A tracked beach robot has a frame with two rails on each side, one above the other. This part keeps them apart near their ends.

- Both rails are 6061 aluminium square tube, 30 x 30 x 3, with their axes 138 mm apart. That leaves 108 mm between their facing sides.
- The part stands square between them and must not stick out past their 30 mm width.
- Worst load: the rails are pushed lengthwise against each other with 660 N, nearly two thirds of the loaded robot's weight of 1,030 N, and one post takes it all.
- Salt spray and wet sand.
- 20 a year.

The post joins two aluminium tubes for good, so I weld it and keep to their alloy. The rails' own 30 x 30 x 3 tube is already in the shop and lies flush with them on both sides. Sawn square to 108 mm, it needs only one cross hole.

With both ends held, 660 N bends it by 660 x 54 = 36 N m at the welds. The section modulus is 2,660 mm³, so the stress there is 13 MPa, low even for metal softened by welding.

Welded all round, the tube is closed by the rails' walls, and the hot air inside would blow through the last of the weld. A 4 mm hole through two walls lets it out. It sits at mid-length, where the bending passes through zero. Left open, it would let in salt water, which could not drain from the 52 mm of post below it. So I have both mouths of the hole closed with sealant once the welds have cooled.

The part in build123d (millimetres):

```python
"""Post."""

from build123d import *

TUBE = 30
TUBE_WALL = 3
RAIL_Z = (265, 403)


def pins(spots, diameter, start, end, plane=Plane.XY, mode=Mode.ADD):
    """Round features at spots of a plane, between two heights above it."""
    with Locations([plane.location * Pos(*spot, (start + end) / 2) for spot in spots]):
        Cylinder(diameter / 2, abs(end - start), mode=mode)


def side_pins(spots, diameter, start, end, mode=Mode.ADD):
    """The same along y, at places (x, z)."""
    pins(spots, diameter, -start, -end, Plane.XZ, mode)


def side_holes(spots, diameter, start=-500, end=500):
    side_pins(spots, diameter, start, end, Mode.SUBTRACT)


POST_L = RAIL_Z[1] - RAIL_Z[0] - TUBE
VENT = 4  # lets the air out during welding; both mouths are sealed once the welds have cooled
length = POST_L
side = TUBE
wall = TUBE_WALL
vents = (0,)

with BuildPart() as tube:
    with BuildSketch():
        Rectangle(side, side)
        Rectangle(side - 2 * wall, side - 2 * wall, mode=Mode.SUBTRACT)
    extrude(amount=length / 2, both=True)
    if vents:
        side_holes([(0, z) for z in vents], VENT)

result = tube.part
```
